- Insulating body of one phase of a 12 kV, 630 A breaker; it holds vacuum bottle and terminals over an earthed deck.
- Datum: the bottle's axis at the deck; y to the rear, z up.
- Bottle with silicone cushion: 90 mm across, z 241 to 373, caps from z 230 to 384. A 42 mm stem continues to z 426.
- Terminals: 45 mm across, at z 165 and 440, with bare faces at y 125. Insulating sleeves bored 71 mm push over their surrounds, 36 mm deep at the outer phases' upper terminals; elsewhere 28 mm deep, with the first 14 mm widened to 79 mm.
- Below the bottle: a moving rod with 76 mm sheds, and a flexible link 36 mm wide reaching back to y 68. The head of the link's screw, live and 16 mm across at y 58, hangs down to z 131.5. A guide's two ears, 14 mm wide, span 99 mm across x.
- Deck: M10 bolts at x ±45, y -45 and 75; neighbouring phases at 210 mm.
- Loads: 2.3 kN contact force; 720 N sideways on the upper terminal's arm.
- 42 kV for a minute, 75 kV impulse; dust, condensation.
- 3,600 a year.

Epoxy gelled under pressure surrounds bottle, terminals and threaded inserts without air gaps, and 3,600 a year pay for the mould. The cushion lets the resin shrink round the ceramic.

The body is a 120 mm cylinder that narrows to a domed neck, all with large radii; at least 88 mm of air remain between phases. A core from below forms the rod's room, widening from 45 to 46 mm radius so that it draws. The same core forms the link's pocket and two grooves for the guide's ears. Parallel walls up to 230 mm deep would grip the core as the resin shrinks, so these open toward the deck, by 1 mm over their depth. Above the lower terminal the pocket starts 0.5 mm shallower, so that the core's upper end passes the terminal; only in front of the terminal is the pocket's back upright, where the core lies against the copper. The wall is 14 to 15 mm round the bore, 9 to 10 mm behind the grooves and 7 to 8 mm behind the pocket.

Five ribs on the back lengthen the surface path from the lower terminal to the deck. Inside, the wall is smooth. That path is 142 mm from the terminal's bare step in the pocket, but only about 135 mm from the head of the link's screw, 4 mm off the wall, which the voltage test must confirm.

The sideways 720 N acts 440 mm up. Over bolts 90 mm apart that is about 1.8 kN each. The contact force lifts the pole at the same time and adds 0.7 kN to each front bolt, which makes 2.5 kN, so the foot is a block 42 mm high round 28 mm long inserts.

The part in CadQuery (millimetres):

```python
"""Pole body. Epoxy, gelled under pressure round bottle, terminals and inserts."""

import math
import cadquery as cq

RAIL_Z = 4
DECK_Z = 120
ARM_PITCH = 275
LOWER_Z = RAIL_Z + 281 - DECK_Z
UPPER_Z = LOWER_Z + ARM_PITCH
POLE_R, POLE_SHOULDER_Z, NECK_R, POLE_BORE_R, POLE_BLEND_R = 60, 420, 42, 45, 5
UPPER_BOSS_D, LOWER_BOSS_D = 78, 76
BASE_HALF, BASE_Y1, BASE_HEIGHT = 61, 97, 42
SPINE_HALF, SPINE_Y1, SPINE_Z1 = 48, 78, 170
POLE_RIB_Z0, POLE_RIB_PITCH, POLE_RIBS = 53, 14, 5
POLE_BOLTS = [(x, y) for x in (-45, 45) for y in (-45, 75)]  # M10
INSERT_D, INSERT_LENGTH = 18, 28
TERMINAL_D, TERMINAL_FLAT, TERMINAL_FACE_Y, SPIGOT_D = 45, 14, 125, 70
LOWER_TERMINAL_Y = 47
UPPER_TERMINAL_Y = -22
POCKET_HALF = 21
POCKET_Y = 70
BOTTLE_Z0 = 230
CAP_H = 12
CAP_T = 1
CAP_R = 34
ENVELOPE_D = 86
ENVELOPE_H = 130
CUSHION_T = 2
BOTTLE_Z1 = BOTTLE_Z0 + ENVELOPE_H + 2 * CAP_H
FIXED_STEM_D = 42
GUIDE_EAR_X = 49.5
GUIDE_EAR_W = 14
SLEEVE_BELL_DEEP = 36
CORE_DRAFT = 1  # by which the walls of pocket and grooves open toward the deck


def outline(path, *corners):
    """A closed wire on the workplane from corners (u, v), or (u, v, radius) where they are rounded."""
    last = None
    for before, corner, after in zip(corners[-1:] + corners[:-1], corners, corners[1:] + corners[:1]):
        tip, radius = cq.Vector(corner[:2]), corner[2] if len(corner) > 2 else 0
        start = end = tip
        if radius:
            back, on = (cq.Vector(before[:2]) - tip).normalized(), (cq.Vector(after[:2]) - tip).normalized()
            half = back.getAngle(on) / 2
            start, end = tip + back * (radius / math.tan(half)), tip + on * (radius / math.tan(half))
            middle = tip + (back + on).normalized() * (radius / math.sin(half) - radius)
        if last is None:
            path = path.moveTo(start.x, start.y)
        elif (start - last).Length > 1e-6:
            path = path.lineTo(start.x, start.y)
        if radius:
            path = path.threePointArc(middle, end)
        last = end
    return path.close()


def turned(*corners):
    """A piece turned about z, from the corners (radius, z) of its half section."""
    return outline(cq.Workplane("XZ"), *corners).revolve(360, (0, 0), (0, 1))


def block(u0, u1, v0, v1, height, radius):
    """An upright block from z = 0 with rounded corners."""
    return (
        cq.Workplane("XY")
        .center((u0 + u1) / 2, (v0 + v1) / 2)
        .rect(u1 - u0, v1 - v0)
        .extrude(height)
        .edges("|Z")
        .fillet(radius)
    )


def core(u0, u1, v0, v1, height, radius):
    """A block with these sizes at its top, which widens toward z = 0 so that it draws."""
    sections = [
        outline(
            cq.Workplane("XY", origin=(0, 0, z)),
            (u0 - more, v0 - more, radius + more),
            (u1 + more, v0 - more, radius + more),
            (u1 + more, v1 + more, radius + more),
            (u0 - more, v1 + more, radius + more),
        ).val()
        for z, more in ((0, CORE_DRAFT), (height, 0))
    ]
    return cq.Workplane(obj=cq.Solid.makeLoft(sections, True))


def boss(diameter, z, y0, y1):
    """A disc along y."""
    return cq.Workplane("XZ", origin=(0, y0, z)).circle(diameter / 2).extrude(y0 - y1)


def terminal_blank(y0, z, flat_to):
    """Along y; an end that lies in the resin is rounded against the field."""
    blank = boss(TERMINAL_D, z, y0, TERMINAL_FACE_Y)
    if y0 < 0:
        blank = blank.faces("<Y").edges().fillet(3)
    flat = cq.Workplane("XY", origin=(0, y0, z - TERMINAL_FLAT - TERMINAL_D)).box(
        2 * TERMINAL_D, flat_to - y0, TERMINAL_D, centered=(True, False, False)
    )
    return blank.cut(flat)


def rib(z, more):
    return outline(
        cq.Workplane("XY", origin=(0, 0, z)),
        (-SPINE_HALF - 4, 42),
        (SPINE_HALF + 4, 42),
        (SPINE_HALF + more * 0.7, SPINE_Y1 + more, 14 + more / 2),
        (-SPINE_HALF - more * 0.7, SPINE_Y1 + more, 14 + more / 2),
    ).val()


cap_r, out, flange0, flange1 = 2 * CAP_T, ENVELOPE_D / 2 + CUSHION_T, BOTTLE_Z0 + CAP_H - CAP_T, BOTTLE_Z1 - CAP_H + CAP_T
dome_top, upper_end, lower_end = UPPER_Z + NECK_R - 2, TERMINAL_FACE_Y - 1 - SLEEVE_BELL_DEEP, TERMINAL_FACE_Y - 18

pole = block(-BASE_HALF, BASE_HALF, -BASE_HALF, BASE_Y1, BASE_HEIGHT, 7).faces(">Z").edges().fillet(3)
pole = pole.union(
    turned(
        (0, 0),
        (POLE_R, 0),
        (POLE_R, POLE_SHOULDER_Z - 3, 13),
        (NECK_R, POLE_SHOULDER_Z + 3, 10),
        (NECK_R, dome_top, NECK_R),
        (0, dome_top),
    )
)

# the upper boss, blended where it leaves the pole
pole = pole.union(boss(UPPER_BOSS_D, UPPER_Z, 0, upper_end))
pole = pole.edges(
    cq.selectors.BoxSelector(
        (-UPPER_BOSS_D / 2 - 5, 1, UPPER_Z - UPPER_BOSS_D / 2 - 5),
        (UPPER_BOSS_D / 2 + 5, upper_end - 1, UPPER_Z + UPPER_BOSS_D / 2 + 5),
        boundingbox=True,
    )
).fillet(POLE_BLEND_R)
pole = pole.union(boss(LOWER_BOSS_D, LOWER_Z, POLE_BORE_R, lower_end))

spine = (
    outline(
        cq.Workplane("XY"),
        (2 - POLE_R, 8),
        (POLE_R - 2, 8),
        (SPINE_HALF, SPINE_Y1, 14),
        (-SPINE_HALF, SPINE_Y1, 14),
    )
    .extrude(SPINE_Z1)
    .faces(">Z")
    .edges()
    .fillet(5)
)
pole = pole.union(spine)

for k in range(POLE_RIBS):
    z = POLE_RIB_Z0 + k * POLE_RIB_PITCH
    sections = [rib(z - 4, -1), rib(z - 0.8, 10), rib(z + 0.8, 10), rib(z + 4, -1)]
    pole = pole.union(cq.Workplane(obj=cq.Solid.makeLoft(sections, True)))

for z, y1 in ((UPPER_Z, upper_end), (LOWER_Z, lower_end)):
    pole = pole.union(boss(SPIGOT_D, z, y1, TERMINAL_FACE_Y - 1))

pole = pole.cut(
    turned(
        (0, 0),
        (POLE_BORE_R + 1, 0),
        (out, flange0),
        (out, flange1),
        (CAP_R, flange1, cap_r),
        (CAP_R, BOTTLE_Z1, cap_r + CAP_T),
        (FIXED_STEM_D / 2, BOTTLE_Z1),
        (FIXED_STEM_D / 2, UPPER_Z - TERMINAL_FLAT),
        (0, UPPER_Z - TERMINAL_FLAT),
    )
)
pole = pole.cut(core(-POCKET_HALF, POCKET_HALF, 0, POCKET_Y + 0.2, LOWER_Z - TERMINAL_FLAT, 4))  # for the flexible link; just behind the terminal's step
less = CORE_DRAFT / 2  # lets the core's upper end pass the lower terminal
pole = pole.cut(core(less - POCKET_HALF, POCKET_HALF - less, 0, LOWER_TERMINAL_Y - less, BOTTLE_Z0, 4))
pole = pole.cut(
    block(CORE_DRAFT - POCKET_HALF, POCKET_HALF - CORE_DRAFT, 0, LOWER_TERMINAL_Y, LOWER_Z + TERMINAL_D / 2 + 1, 4)
)  # here the core lies against the terminal's end
ear_x, ear_y = GUIDE_EAR_X + 0.5, GUIDE_EAR_W / 2 + 0.2
pole = pole.cut(core(-ear_x, ear_x, -ear_y, ear_y, BOTTLE_Z0, 1))  # for the stem guide's ears
pole = pole.cut(terminal_blank(LOWER_TERMINAL_Y, LOWER_Z, POCKET_Y))
pole = pole.cut(terminal_blank(UPPER_TERMINAL_Y, UPPER_Z, -UPPER_TERMINAL_Y))

seat = turned(
    (0, 0),
    (INSERT_D / 2, 0),
    (INSERT_D / 2, 10),
    ((INSERT_D - 3) / 2, 10),
    ((INSERT_D - 3) / 2, 16),
    (INSERT_D / 2, 16),
    (INSERT_D / 2, INSERT_LENGTH),
    (0, INSERT_LENGTH),
)
for x, y in POLE_BOLTS:
    pole = pole.cut(seat.translate((x, y, 0)))

result = pole
```
